Two stems meet end to end in a valve, and a two-piece clamp joins them. This is the front piece. Zero is the upper stem's tip, on the axis.

- Upper stem: M16x1.5, threaded to +27. A washer and lock nut, 11 mm together, sit on the clamp.
- Lower stem: M12x1.25, tip at -6, threaded to -24.5.
- Rear piece: M6 tapped holes 25.5 mm left and right, at -4.
- Feedback bracket: lies flat 24 mm in front of the axis, on two M5 screws 11.5 mm left and right at zero. A pin's nut, 10 mm across flats and centred at -22, stands behind the bracket; the pin's end reaches 8.5 mm behind it.

The stems press together with 4.4 kN through this joint, and their spacing is set at assembly. Wet surroundings. 2,000 a year.

The spacing must be adjustable and the load must not slip, so the clamp grips the threads themselves. Front and rear are tapped as one C45 block, milled and parted, and stay together as a pair; otherwise the half threads would not line up. They are zinc plated.

Each thread has 14 mm of grip. This piece stops 1.5 mm short of the axis, so the screws squeeze the stems and not the two faces. It therefore holds 42 % of the M12 thread. With the rear piece that is 84 %, and 4.4 kN shears it at about 11 MPa.

The block is 36 mm wide, from -20 to +14, with ears 67 mm across for two M6 screws in 6 mm counterbores. Its middle comes forward to 24 mm to carry the bracket on two blind M5 holes. Below -9 it is cut back to 14 mm, which clears the pin's end by 1.5 mm.

The model, in CadQuery:

```python
"""Front coupling."""

from math import radians, tan
import cadquery as cq

CLEAR, TAP_HOLE = {5: 5.5, 6: 6.6, 8: 9, 10: 11, 12: 13.5}, {5: 4.2, 6: 5, 8: 6.8, 12: 10.2}  # drills for metric screws
STEM_THREAD = 12
ROD_THREAD = 16
BLOCK_W = 36
BLOCK_TOP = 14
EAR_W = 67
EAR_H = 20
EAR_Z = -4
SPLIT = 1.5
FRONT_T = 24
EAR_T = 14
BLOCK_FOOT = -20
FRONT_FOOT = -9
CLAMP_X, CLAMP_BORE, CLAMP_SINK, SCREW_X = 25.5, 11, 6, 11.5
SCREW_TAP, SCREW_DRILL, ROD_TAP, ROD_DRILL = 8, 10.5, 17.5, 20
COUPLING = [(side * x, z) for side in (1, -1) for x, z in [
    (BLOCK_W / 2, BLOCK_FOOT), (BLOCK_W / 2, EAR_Z - EAR_H / 2), (EAR_W / 2, EAR_Z - EAR_H / 2),
    (EAR_W / 2, EAR_Z + EAR_H / 2), (BLOCK_W / 2, EAR_Z + EAR_H / 2), (BLOCK_W / 2, BLOCK_TOP)][::side]]


def is_ear_root(edge):
    """An edge in the corner between an ear and the block."""
    c = edge.Center()
    return abs(abs(c.x) - BLOCK_W / 2) < 0.01 and abs(abs(c.z - EAR_Z) - EAR_H / 2) < 0.01


def tapped(d, drill, tap, depth):
    """A blind tapped hole, down from z = 0, with the drill's point."""
    return (
        cq.Workplane("XZ")
        .polyline([(0, 0), (d / 2, 0), (d / 2, -tap), (drill / 2, -tap), (drill / 2, -depth),
                   (0, -depth - drill / 2 * tan(radians(20)))])
        .close()
        .revolve(360, (0, 0, 0), (0, 1, 0))
    )


def coupling_half(side, thickness):
    """Half a nut on each stem: M16x1.5 above, M12x1.25 below. Both halves are tapped as one block, parted, and kept as a pair."""
    half = (
        cq.Workplane("XZ")
        .workplane(offset=-side * SPLIT)
        .polyline(COUPLING)
        .close()
        .extrude(-side * (thickness - SPLIT))
    )
    half = half.edges("|Y").filter(is_ear_root).fillet(4.5)
    half = half.edges("|Y").edges(">X or <X").fillet(2)
    half = half.edges("|Y").edges(">Z or <Z").fillet(1)

    stem = cq.Workplane("XY", origin=(0, 0, BLOCK_FOOT)).circle(STEM_THREAD / 2).extrude(-BLOCK_FOOT)
    rod = tapped(ROD_THREAD, ROD_THREAD - 1.5, ROD_TAP, ROD_DRILL).translate((0, 0, BLOCK_TOP))
    half = half.cut(stem).cut(rod)

    screw = tapped(5, TAP_HOLE[5], SCREW_TAP, SCREW_DRILL).rotate((0, 0, 0), (1, 0, 0), -side * 90)
    for x in (-SCREW_X, SCREW_X):
        half = half.cut(screw.translate((x, side * thickness, 0)))
    return half


ear_face = cq.Workplane("XZ", origin=(0, -EAR_T, 0))
front = ear_face.center(0, FRONT_FOOT + EAR_W / 2).rect(BLOCK_W, EAR_W).extrude(FRONT_T)
around_front = ear_face.rect(2 * EAR_W, EAR_W).extrude(FRONT_T).cut(front)

result = (
    coupling_half(-1, FRONT_T)
    .cut(around_front)
    .copyWorkplane(cq.Workplane("XZ", origin=(0, -EAR_T, 0)))
    .pushPoints([(-CLAMP_X, EAR_Z), (CLAMP_X, EAR_Z)])
    .cboreHole(CLEAR[6], CLAMP_BORE, CLAMP_SINK)
)
```
